At each end of a rodless air cylinder, two flexible strips that close the barrel's slot run out into the end cap. This part holds them there. Datum: the cap's inner face and the barrel's deck.

- Strips: the upper one is 10 mm wide and 0.8 mm thick, flush with the deck, on a soft sealing strip. The carriage tugs them inward at each pass.
- Cap channel: 23 mm long, 14 mm wide at the inner face, widening 1 degree a side outward. Its side grooves are 1.3 mm deep and 3 mm high, centred 1.8 mm above the deck, ending 2.5 mm from the inner face.
- Catch recesses: 2.6 mm deep from the inner face, centred 2.4 mm below the deck, reaching 7.8 mm from the middle.
- Cap top: 4 mm above the deck; channel floor beside the strips: 4.3 mm below. Both are taken at the inner face; outward the top falls 1.2 degrees and the floor 1 degree. Under the strips the floor is arched like the bore and stands 0.4 mm higher than it at the inner face.
- Fitted from outside without loose parts, removable for service.
- -30 to 80 °C; 20,000 a year.

The strips must be squeezed down and also kept from creeping inward, so the part is a wedge with teeth. Its roof slopes 2.5 degrees and presses harder toward the outer end. Four saw teeth, 0.45 mm high, slide over the upper strip on the way in and bite when it pulls back.

Ridges along both flanks run in the cap's grooves and take the upward reaction. To hold the wedge without a screw, a slit 1.1 mm high frees a springy arm at the foot of each skirt. Each arm carries a barb that reaches 0.5 mm into its recess. The arm is about 1.4 mm thick at its root and bends over some 6.6 mm, so snapping in strains it by 1.5 x 1.4 x 0.5 / 6.6² = 2.4%, which PA6 stands.

It is moulded, with a slide on each side for slit and barb. Shallow pockets between the teeth keep the roof from sinking.

CAD program (CadQuery, mm):

```python
"""Clamping lever. A wedge in the cap's dovetail. Its roof presses both strips onto the channel's floor; saw teeth slide over the cover strip
on the way in and bite when it pulls. Two barbs snap into the cap; for service the lever is driven out by its nose, and renewed with the strips.
x = 0 is the cap's inner face, and the outer end lies toward -x; z runs up from the caps' underside, which puts the barrel's deck at z = 44."""

from math import radians, tan
import cadquery as cq

MID_Z = 24  # middle of the caps and of the barrel's outline
CAP_L, CAP_W = 23, 48
CAP_DRAFT = 1.2
CORE_R = 0.6
CHANNEL_HALF = 7
CHANNEL_DRAFT = 1
WING, WING_Z, WING_H, WING_X = 1.5, 45.8, 3, -2.5  # dovetail ridge on each flank
LEVER_TOP, LEVER_FOOT, LEVER_NOSE, LEVER_PLAY = 47.9, 40.2, 1, 0.1
ROOF_HALF, ROOF_SLOPE, TOOTH_H, TOOTH_BITE = 5.5, 2.5, 0.45, 0.15  # the toothed roof wedges the strips down: 0.6 of squeeze at the first tooth, 1.0 at the last, with the teeth's bite and the rise of the cap's floor
ARM_L, ARM_TOP, ARM_SLIT = 9, 42.5, 1.1  # each skirt ends in a springy arm
BARB, BARB_H = 0.5, 1.6  # its barb, square at the back: reach into the cap, and height
CATCH_Z = 41.6
CATCH_DEPTH = 2.6
PANEL_L, PANEL_W, PANEL_DEPTH, PANEL_X = 19, 10.6, 0.3, -10.3
LEVER_POCKETS, LEVER_POCKET_L, LEVER_POCKET_W, LEVER_POCKET_DEPTH, LEVER_POCKET_PITCH = 4, 3.8, 9, 1.5, 5.4
BARREL_H = 40
DECK_Z = MID_Z + BARREL_H / 2
COVER_W = 10
SIDES = (-1, 1)


def symmetric(half):
    return half + [(-u, v) for u, v in reversed(half)]


def across(x):
    """The plane square to the barrel at x; its coordinates are y and z."""
    return cq.Workplane("YZ", origin=(x, 0, 0))


def channel_half(x):
    """Half the width of the lever's channel, a wedge that opens toward the end face."""
    return CHANNEL_HALF - x * tan(radians(CHANNEL_DRAFT))


def wing_section(x, play=0):
    """The dovetail at x; with play it bears on its upper flanks only."""
    y, z = channel_half(x) - play, WING_Z + play
    return symmetric([(y - 0.2, z - WING_H / 2 - 0.2), (y + WING - 0.2, z - 0.2), (y + WING - 0.2, z + 0.2), (y - 0.2, z + WING_H / 2 + 0.2)])


def lever_top(x):
    return LEVER_TOP + x * tan(radians(CAP_DRAFT))


def lever_section(x, foot):
    y, lean = channel_half(x) - LEVER_PLAY, tan(radians(1.5))
    low = WING_Z - WING_H / 2
    return symmetric([(y - (low - foot) * lean, foot), (y, low), (y, WING_Z), (y - 0.05, lever_top(x))])


def wedge(section, start, end, size):
    """A ruled body between the sections at start and end."""
    return (
        across(start)
        .polyline(section(start, size))
        .close()
        .workplane(offset=end - start)
        .polyline(section(end, size))
        .close()
        .loft(ruled=True)
    )


slope = tan(radians(ROOF_SLOPE))
roof = cq.Plane((0, 0, DECK_Z + TOOTH_H - TOOTH_BITE), (1, 0, slope), (-slope, 0, 1))
rib = LEVER_POCKET_PITCH - LEVER_POCKET_L
pocket_xs = [(k - (LEVER_POCKETS - 1) / 2) * LEVER_POCKET_PITCH - CAP_L / 2 for k in range(LEVER_POCKETS)]
wall, ledge = channel_half(-CATCH_DEPTH), LEVER_PLAY - CATCH_DEPTH
barb = [(ledge, wall - 0.4), (ledge, wall + BARB), (ledge + 0.6, wall + BARB), (-0.2, wall - 0.4)]

lever = (
    wedge(lever_section, -CAP_L, -0.1, LEVER_FOOT)
    .union(wedge(lever_section, -0.1, LEVER_NOSE, DECK_Z + 0.2))
    .union(wedge(wing_section, -CAP_L, WING_X, LEVER_PLAY))
)

# room under the roof
room = symmetric([(ROOF_HALF + 0.2, -6), (ROOF_HALF, 0)])
room_sketch = cq.Sketch().polygon(room + room[:1]).vertices(">Y").fillet(0.4)
lever = lever.cut(
    cq.Workplane(cq.Plane(roof.origin, roof.yDir, roof.xDir)).placeSketch(room_sketch).extrude(CAP_L + 1, both=True)
)

# saw teeth
for x in pocket_xs:
    back = x + LEVER_POCKET_L / 2 + 0.1
    tooth = [(back, 0.1), (back, -TOOTH_H), (back + 0.2, -TOOTH_H), (back + rib - 0.1, 0.1)]
    lever = lever.union(
        cq.Workplane(cq.Plane(roof.origin, roof.xDir, -roof.yDir)).polyline(tooth).close().extrude(COVER_W / 2, both=True)
    )

# pockets between the teeth, drafted and with rounded floors
pockets = (
    cq.Sketch()
    .push([(x, 0) for x in pocket_xs])
    .rect(LEVER_POCKET_L, LEVER_POCKET_W)
    .reset()
    .vertices()
    .fillet(0.8)
)
lever = lever.cut(
    cq.Workplane(roof)
    .placeSketch(pockets)
    .extrude(LEVER_POCKET_DEPTH, taper=3)
    .faces(cq.selectors.DirectionMinMaxSelector(roof.zDir))
    .edges()
    .fillet(CORE_R)
)

# slits that free the arms
lever = lever.cut(
    cq.Workplane("XZ").moveTo(-0.1, ARM_TOP + ARM_SLIT / 2).slot2D(2 * ARM_L, ARM_SLIT).extrude(CAP_W, both=True)
)

# barbs
for side in SIDES:
    lever = lever.union(
        cq.Workplane("XY", origin=(0, 0, CATCH_Z))
        .polyline([(x, side * y) for x, y in barb])
        .close()
        .extrude(BARB_H / 2, both=True)
    )

# sunken panel in the top
top_slope = tan(radians(CAP_DRAFT))
panel = cq.Plane((PANEL_X, 0, lever_top(PANEL_X) - PANEL_DEPTH), (1, 0, top_slope), (-top_slope, 0, 1))
panel_sketch = cq.Sketch().rect(PANEL_L, PANEL_W).vertices().fillet(0.4)
lever = lever.cut(cq.Workplane(panel).placeSketch(panel_sketch).extrude(1, taper=-10))

result = lever
```
